A ball launcher's 0.33 kg head tilts on this part and rolls round it, while balls pass through. Distances run forward from the tilt axis, along the barrel.

- Balls: up to 40.6 mm, arriving from a yoke 50.4 mm wide inside.
- Tilt: M4 pivot screw left, M4 clamping knob right. The yoke's edges, 8 mm ahead, stop the tilt at 25° down and 30° up. Raising opens a gap under the balls, which must be bridged. The yoke's floor is notched for this, 9.4 mm wide and back to 11 mm behind the axis.
- Roll rings: bore 47.8 mm at 15.5 to 21.5; bore 45.8 mm at 30.5 to 36.5.
- The head's rear wall, with a 53.6 mm hole, ends at 11.8 and must pull against this part.
- A 3 mm round-nosed pin presses backward with 4.3 N at 28.3 mm radius, 15 ahead. It must hold eight even positions.
- A lug 14° wide, which begins at 15.5, turns at 27 to 31.5 mm radius; limit it to 330°.
- 10,000 a year.

Two motions and a ball passage meet here, so I mould them as one ABS piece. It parts behind the collar, the front half of the mould forms the bore, and slides pierce the ears.

The bore is 41.2 mm at its throat, 0.6 mm over the largest ball, with a 30° lead-in. Outside, two stepped seats let the rings slide on from the front. A collar of 29.6 mm radius and 2.5 mm thickness sits just ahead of the head's rear wall, is wider than its hole, and keeps the head on.

The collar's front face has eight notches with 25° flanks, into which the pin sinks 0.7 mm. A peg 16° wide on the same face meets the lug: 360 - 14 - 16 leaves 330°.

The ears are about 4.2 mm thick at the pivot and fit inside the yoke with 0.1 mm a side, so the knob clamps without bending them far. Their 5 mm holes take flanged M4 inserts from inside, so that tightening pulls the flange against the ear. A 7 mm wide tongue runs back under the balls to bridge the gap.

The part in build123d (millimetres):

```python
"""Rear tube. It tilts with its two ears, and the head rolls on it. The tilt axis lies at y = 5, z = 0, and forward is -y."""

import math
from build123d import *

BORE_R, BORE_LEAD = 20.6, 1  # radius of the guiding bore, and what its lead-in adds
DRAFT = 0.6
TILT_Y = 5
NOSE_R = 8
RIM_Y = TILT_Y - NOSE_R
EAR_IN, EAR_OUT, EAR_R = 20.7, 25.15, 7.5
NUT_X = 21.5
NUT_D = 5
NUT_FLANGE = (7, 0.6)
TONGUE_WIDE = 7
TONGUE_THICK = 3.4
TONGUE_Y = 4.3
COLLAR_R, COLLAR_REAR, COLLAR_FRONT = 29.6, -7.5, -10
RING_WIDE, RINGS = 6, [(47.8, 50, -10.5), (45.8, 48, -25.5)]  # bore, outside, rear face
SOCKET_R = 27
DETENTS = 8
DETENT_R = 28.3
DETENT_D = 3
DETENT_SINK, DETENT_FLANK = 0.7, 25
PEG_ARC = 16
PEG_ANGLE = 292.5
CUT = Mode.SUBTRACT


def tan(angle):
    return math.tan(math.radians(angle))


def polar(radius, angle, centre=(0, 0)):
    return (centre[0] + radius * math.cos(math.radians(angle)), centre[1] + radius * math.sin(math.radians(angle)))


def front(y):
    """Sketch plane in x and z; it faces the player."""
    return Plane.XZ.offset(-y)


def flank(x):
    """Sketch plane in y and z; it faces right."""
    return Plane.YZ.offset(x)


def outline(*points):
    """A closed face of lines; a point in a list of its own is the middle of an arc."""
    edges, here, via = [], points[0], None
    for point in (*points[1:], points[0]):
        if isinstance(point, list):
            via = point[0]
            continue
        edges.append(Edge.make_three_point_arc(here, via, point) if via else Edge.make_line(here, point))
        here, via = point, None
    face = Face(Wire(edges))
    return face if face.normal_at().Z > 0 else -face


def patch(u0, u1, v0, v1, radius=0):
    face = outline((u0, v0), (u1, v0), (u1, v1), (u0, v1))
    return face.fillet_2d(radius, face.vertices()) if radius else face


def sector(r0, r1, a0, a1, centre=(0, 0)):
    mid = (a0 + a1) / 2
    return outline(polar(r0, a0, centre), polar(r1, a0, centre), [polar(r1, mid, centre)], polar(r1, a1, centre), polar(r0, a1, centre), [polar(r0, mid, centre)])


def prism(face, plane, depth, taper=0.0):
    """The face extruded from the plane (against its normal if depth is negative), narrowing by taper degrees."""
    solid = Solid.extrude(face, (0, 0, depth))
    if taper:
        sides = [f for f in solid.faces() if abs(f.normal_at().Z) < 0.5]
        solid = solid.draft(sides, Plane((0, 0, 0), z_dir=(0, 0, depth)), taper)
    return solid.transform_shape(plane.reverse_transform)


def pins(plane, spots, d, depth, taper=DRAFT):
    """Round bosses or core pins, of diameter d on the plane."""
    end = d / 2 - abs(depth) * tan(taper)
    starts = [Plane(plane.from_local_coords(spot), x_dir=plane.x_dir, z_dir=plane.z_dir * depth) for spot in spots]
    return [Solid.make_cone(d / 2, end, abs(depth), s) if taper else Solid.make_cylinder(d / 2, abs(depth), s) for s in starts]


def turned(*points, axis=Axis.Z, arc=360):
    """A body of revolution from (radius, height) points, about z or about y."""
    face = outline(*points)
    return Solid.revolve(Plane.XZ * face if axis == Axis.Z else face, arc, axis)


(big, _, big_y), (small, _, small_y) = RINGS
big, small, end, throat = big / 2 - 0.12, small / 2 - 0.12, small_y - RING_WIDE, RIM_Y - BORE_LEAD / tan(30)
with BuildPart() as tube:
    add(turned((0, RIM_Y), (24.3, RIM_Y), (24.4, COLLAR_REAR), (COLLAR_R, COLLAR_REAR), (COLLAR_R, COLLAR_FRONT), (big + 0.06, COLLAR_FRONT), (big - 0.1, small_y + 0.2),
               (small + 0.03, small_y + 0.2), (small - 0.04, end + 0.4), (small - 0.4, end), (0, end), axis=Axis.Y))
    for s in (-1, 1):
        ear = outline((COLLAR_REAR, -EAR_R - 0.2), polar(EAR_R, -89, (TILT_Y, 0)), [(TILT_Y + EAR_R, 0)], polar(EAR_R, 89, (TILT_Y, 0)), (COLLAR_REAR, EAR_R + 0.2))
        add(prism(patch(s * EAR_IN, s * EAR_OUT, -10, 10), front(COLLAR_REAR), -22, DRAFT) & prism(ear, flank(-30), 60))
        # hole for the insert, and a recess for its flange
        r = NUT_FLANGE[0] / 2 + 0.1
        recess = outline((TILT_Y + 9, r + 0.1), (TILT_Y, r), [(TILT_Y - r, 0)], (TILT_Y, -r), (TILT_Y + 9, -r - 0.1))
        add(prism(recess, flank(s * 30), -s * 12) & prism(patch(s * (NUT_X - 4), s * (NUT_X - 0.04), -5, 5), front(TILT_Y - r), -14, -DRAFT), mode=CUT)
        add(pins(flank(0), [(TILT_Y, 0)], NUT_D, s * 30, 0), mode=CUT)
    # bore, with a lead-in and a tongue for the ball
    add(pins(front(RIM_Y), [(0, 0)], 2 * BORE_R, RIM_Y - end, -DRAFT) + pins(front(RIM_Y), [(0, 0)], 2 * (BORE_R + BORE_LEAD), 2 * BORE_LEAD, 30), mode=CUT)
    add(prism(patch(-TONGUE_WIDE / 2, TONGUE_WIDE / 2, -BORE_R - TONGUE_THICK, -BORE_R), front(throat), throat - TONGUE_Y, DRAFT))
    # detent notches, and the peg that stops the roll
    deep = DETENT_SINK + DETENT_D / 2 * (1 / math.cos(math.radians(DETENT_FLANK)) - 1)
    notch = prism(outline((COLLAR_FRONT + deep, 0), (COLLAR_FRONT, deep / tan(DETENT_FLANK)), (COLLAR_FRONT, -deep / tan(DETENT_FLANK))), flank(DETENT_R - 2), 5)
    add([notch.rotate(Axis.Y, k * 360 / DETENTS) for k in range(DETENTS)], mode=CUT)
    add(prism(sector(SOCKET_R + 0.4, COLLAR_R - 0.1, PEG_ANGLE - PEG_ARC / 2, PEG_ANGLE + PEG_ARC / 2), front(COLLAR_FRONT), 3, DRAFT))

result = tube.part
```
